- Holds the free end of the pin that joins a robot's link rod to its forearm, and sets the play of the pin's two taper bearings.
- Datum: the rod's middle plane, square to the pin.
- The near bearing's inner ring, bore 45, ends at 30 mm. A lip seal for a 55 mm shaft runs from 31 to 39.
- The forearm's lug, bored 55, lies from 42 to 76 mm, with four M6 threads on a 72 circle in its outer face.
- The pin is 44.98 mm and ends at 71, with an M16 thread in its end. A ground shim, 35 across and nominally 1 mm thick, lies on it.
- Peak load: 60 kN across the lug.
- The joint rocks; it never turns right round.
- 400 a year.

One turned sleeve can fill the lug, carry the seal and push on the bearing. It reaches from the bearing's ring at 30 to the lug's face at 76, and is 54.97 mm outside behind a lead-in at its end. Inside, 45.02 mm takes the pin. The 5 mm wall is only squeezed: 60,000 / (55 × 34) = 32 MPa in the lug.

The bore stops at 72 mm, against the shim. An M16 screw through the 12 mm floor draws the pin home, so the shim's thickness decides how hard the sleeve's end presses the bearings together.

An 88 × 8 mm flange lies on the lug, with four holes for M6 screws that keep the sleeve from creeping round. C45 is enough at these stresses. The sleeve is blackened.

The sleeve goes in through the seal's lip. A plain 0.6 mm chamfer would leave the end 53.8 mm across, where a seal for a 55 mm shaft wants about 51, and could cut the lip or fold it over. So the end has a smooth 25° lead-in from 51 mm to the full 54.97, 4.3 mm long: it stops at 34.3 mm, short of the lip's track.

The end face still presses on the bearing's ring. The ring's rounded corner may reach out to 49.6 mm, which leaves 110 mm² in touch. At peak load the taper bearing thrusts with about 20 kN: 20,000 / 110 = 182 MPa, where C45 yields at about 300.

The part in FreeCAD (millimetres):

```python
"""Rod sleeve."""

import math
import FreeCAD as App
import Part
from FreeCAD import Vector

SHIM = 1  # ground shims, picked at assembly, set each pair of taper bearings
CLEARANCE = {3: 3.4, 4: 4.5, 5: 5.5, 6: 6.6, 8: 9, 10: 11, 12: 13.5, 16: 17.5, 20: 24}
ROD_BEARING = (45, 80, 26)
EYE_SHOULDER = 4
TAIL_LUG = 76
EDGE = 0.6  # chamfer on every turned edge
ROD_PIN_END = 71
SLEEVE_CIRCLE = 72
SEAL_LEAD = (51, 25)  # the end goes in through a fitted lip seal: a smooth cone from this diameter, at this angle to the axis


def polar(radius, degrees):
    return radius * math.cos(math.radians(degrees)), radius * math.sin(math.radians(degrees))


def ring(circle, count, start=0):
    """Evenly spaced points on a bolt circle."""
    return [polar(circle / 2, start + 360 * k / count) for k in range(count)]


def spun(corners):
    """A profile (radius, height) revolved about the Z axis."""
    points = [Vector(r, 0, z) for r, z in corners]
    face = Part.Face(Part.makePolygon(points + points[:1]))
    return face.revolve(Vector(0, 0, 0), Vector(0, 0, 1), 360)


start = EYE_SHOULDER + ROD_BEARING[2]
stop = TAIL_LUG + 8
floor = ROD_PIN_END + SHIM
body = (55 - 0.03) / 2
flange = 88 / 2
bore = 45.02 / 2
hole = 17.5 / 2
tip = SEAL_LEAD[0] / 2
lead = (body - tip) / math.tan(math.radians(SEAL_LEAD[1]))

sleeve = spun([
    # bore
    (bore + EDGE, start),
    (bore, start + EDGE),
    (bore, floor),
    (hole + EDGE, floor),
    (hole, floor + EDGE),
    (hole, stop - EDGE),
    (hole + EDGE, stop),
    # outside
    (flange - EDGE, stop),
    (flange, stop - EDGE),
    (flange, TAIL_LUG + EDGE),
    (flange - EDGE, TAIL_LUG),
    (body, TAIL_LUG),
    (body, start + lead),
    (tip, start),
])

# Screw holes
screw_holes = [
    Part.makeCylinder(CLEARANCE[6] / 2, stop - TAIL_LUG + 2, Vector(x, y, TAIL_LUG - 1))
    for x, y in ring(SLEEVE_CIRCLE, 4, 180 / 4)
]

result = sleeve.cut(screw_holes)
Part.show(result)
```
